This is the end wall of a flat 1,500 L diesel tank, at the end where the filling and emptying pipes enter. The tank lies in the base of a generator housing.

The wall closes a folded trough that is 2,452 mm wide inside, with an inside bend radius of 4 mm at the bottom. The lid's underside is 263 mm above the trough's floor. Two pipes of 33.7 mm outside diameter pass through, both on the same side of the centre line, at 1,030 and 1,130 mm from it and 44 mm above the trough's floor. A leak basin's wall stands 17 mm in front of the tank. The pipes come through that wall once the tank stands in the basin, and the lid goes on after them.

All joints must hold fuel. If someone keeps pumping into a full tank, diesel of 0.84 kg/L rises in the vent to 1,172 mm above the tank's floor. Forty tanks are built each year.

What counts here is a tight fit in the trough and enough stiffness for an overfilled tank. The wall is a flat laser-cut plate of S235, 2,450 × 263 × 4 mm, welded to the trough and the lid. The tank is painted outside before it is set into the basin, still without its lid. The pipes are then welded to the wall from inside, because no torch gets at them in the 17 mm gap; a long brush touches up the paint that this burns outside.

The overfilled vent gives 840 × 9.81 × 1.172 = 9.7 kPa at the bottom. Taking that over the whole height, a strip held only at floor and lid sees 0.0097 × 263² / 8 / (4² / 6) = 31 MPa. Plain 4 mm plate is therefore enough, without ribs.

The two lower corners have a radius of 4 mm, like the trough's bends. Square corners would foul the bends and hold the plate off the floor. A plate as wide as the trough's 2,452 mm would leave nothing for the folding, which easily varies by 1 mm. The plate is therefore 2,450 mm wide; the weld closes the 1 mm at each side. The pipe holes are 35 mm. Holes of 34 mm would leave 0.3 mm on the diameter of a nominal pipe. That is too little: ordinary steel pipe of this size may be 0.5 mm over, and at 34.2 mm it would not enter. The holes in the basin's wall are drawn at 34 mm; the basin's designer is asked to make them 35 mm too. The pipes then slide in, and the weld easily bridges the 0.65 mm all round.

The part in FreeCAD (millimetres):

```python
"""Tank front."""

import FreeCAD as App
import Part
from FreeCAD import Vector

BEAM_H = 300
FLOOR, FLOOR_T = BEAM_H, 5
TANK_W = 2460
TANK_T = 4
SIDE_GAP = 1  # for the trough's folding; the weld closes it
TANK_BEARER = (200, 15)
BUND_T = 3
TANK_FOOT = (60, 6)
TANK_Z = TANK_BEARER[1] + BUND_T + TANK_FOOT[1]
TANK_H = FLOOR - FLOOR_T - TANK_Z
PIPE_HOLE = 35  # ordinary 33.7 pipe may measure 34.2
PIPE_Z = 72
FILL_Y = -1130
OVERFLOW_Y = -1030
X = Vector(1, 0, 0)


def tank_wall():
    width = TANK_W - 2 * TANK_T - 2 * SIDE_GAP
    wall = Part.makeBox(TANK_T, width, TANK_H - 2 * TANK_T, Vector(0, -width / 2, 0))
    bottom_corners = [
        e for e in wall.Edges
        if abs(e.CenterOfMass.z) < 1e-4 and abs(abs(e.CenterOfMass.y) - width / 2) < 1e-4
    ]
    return wall.makeFillet(TANK_T, bottom_corners)


def make_tank_front():
    holes = [
        Part.makeCylinder(PIPE_HOLE / 2, TANK_T, Vector(0, y, PIPE_Z - TANK_Z - TANK_T), X)
        for y in (FILL_Y, OVERFLOW_Y)
    ]
    return tank_wall().cut(holes)


result = make_tank_front()
Part.show(result)
```
